- Cover for a block of air valves that stands on a grinding machine's bed. Ten a year; the builder has no moulds.
- Datum: centre of the valve block's underside on the bed, y along the block.
- The block is 52 mm wide and 134 mm long. Its valves are 48 mm wide and reach 42 mm up.
- Five tubes and leads, up to 16 mm thick, leave side by side at the +y end, between x −24 and +24 and between 12 and 28 mm up.
- The bed has M5 threads at x −10, y ±84. Its edge is at x +37.
- Coolant splashes from above, and an occasional knock by hand. It comes off when a valve is changed.

Ten a year and no moulds point to printing. PA12 powder gives a closed shell with its feet in one piece, and needs no supports inside.

The shell is 66 × 150 × 66 mm with 3 mm walls. That leaves 4 mm beside the block, 5 mm at its ends and 21 mm above the valves for fittings. One long top edge has a 42 mm radius; the valves' upper corner still clears the inside by 1.4 mm.

The tubes leave through a window in one end wall, 50 mm wide and 36 mm high, not through the top, where splashes fall. They plug in behind that wall, out of reach while the hood is screwed down, so a window closed all round would keep the hood from coming off to change a valve. This one is open down to the bed, and the hood lifts off over the tubes.

A 4 mm thick foot runs out at each end, with a 6 mm hole for an M5 screw. Both screws are outside the shell. The one at −y uses the bed's thread at x −10. The thread at x −10, y 84 lies under the tubes: a cap screw's head would reach 9 mm up there, 3 mm below the thickest of them, which leaves no room for a key. So the +y foot stands beside the window, from x 24 to the bed's edge at x 37, with its hole at x 30.5, y 84. The 8.5 mm head is then 2.25 mm clear of the tubes, and a key reaches it from above. The bed's designer is asked for an M5 thread there, in place of the one at x −10, y 84; it leaves 4 mm of metal to the bed's edge.

The model, in OpenSCAD:

```openscad
// Valve hood.

$fn = 192;
eps = 0.01;

VALVE_HOOD = [66, 150, 66];
VALVE_HOOD_BOLTS = [[-10, -84], [30.5, 84]];  // the second is clear of the tubes

w = VALVE_HOOD[0];
l = VALVE_HOOD[1];
h = VALVE_HOOD[2];
wall = 3;
r_right = 42;  // top corners of the hood
r_left = 6;
r_end = 4;     // rounding around both ends
foot = 4;      // thickness of the feet

module rounded(u, v, r) {
    translate([u[0] + r, v[0] + r])
        offset(r = r)
            square([u[1] - u[0] - 2 * r, v[1] - v[0] - 2 * r]);
}

module quarter(r) {
    intersection() {
        circle(r);
        square(r + 1);
    }
}

// A quarter of a disc along y, with its rims rounded
module rounded_corner(r) {
    rotate([90, 0, 0])
        rotate_extrude(angle = 90)
            intersection() {
                translate([0, -l / 2 - 1]) square([r + 1, l + 2]);
                hull()
                    for (x = [-1, 1], y = [-1, 1])
                        translate([x * (r - r_end), y * (l / 2 - r_end)]) circle(r_end);
            }
}

module body() {
    hull() {
        translate([w / 2 - r_right, 0, h - r_right]) rounded_corner(r_right);
        translate([r_left - w / 2, 0, h - r_left]) mirror([1, 0, 0]) rounded_corner(r_left);
        for (x = [-1, 1], y = [-1, 1])
            translate([x * (w / 2 - r_end), y * (l / 2 - r_end), 0]) cylinder(r = r_end, h = 1);
    }
}

module cavity() {
    rotate([90, 0, 0])
        linear_extrude(l - 2 * wall, center = true)
            hull() {
                translate([w / 2 - r_right, h - r_right]) quarter(r_right - wall);
                translate([r_left - w / 2, h - r_left]) mirror([1, 0]) quarter(r_left - wall);
                translate([wall - w / 2, -eps]) square([w - 2 * wall, 1]);
            }
}

difference() {
    union() {
        body();
        linear_extrude(foot)
            rounded([VALVE_HOOD_BOLTS[0][0] - 9, VALVE_HOOD_BOLTS[0][0] + 9], [-l / 2 - 17, 0], 4);
        // beside the window, round the shell's corner
        linear_extrude(foot)
            rounded([VALVE_HOOD_BOLTS[1][0] - 6.5, VALVE_HOOD_BOLTS[1][0] + 6.5], [l / 2 - 12, l / 2 + 17], 3);
    }

    cavity();

    // way out for the tubes, open below so that the hood lifts off over them
    translate([0, l / 2 + eps, 0])
        rotate([90, 0, 0])
            linear_extrude(l / 2 + eps)
                rounded([-26, 24], [-10, 36], 4);

    for (p = VALVE_HOOD_BOLTS)
        translate([p[0], p[1], -eps]) cylinder(d = 6, h = foot + 2 * eps);
}
```
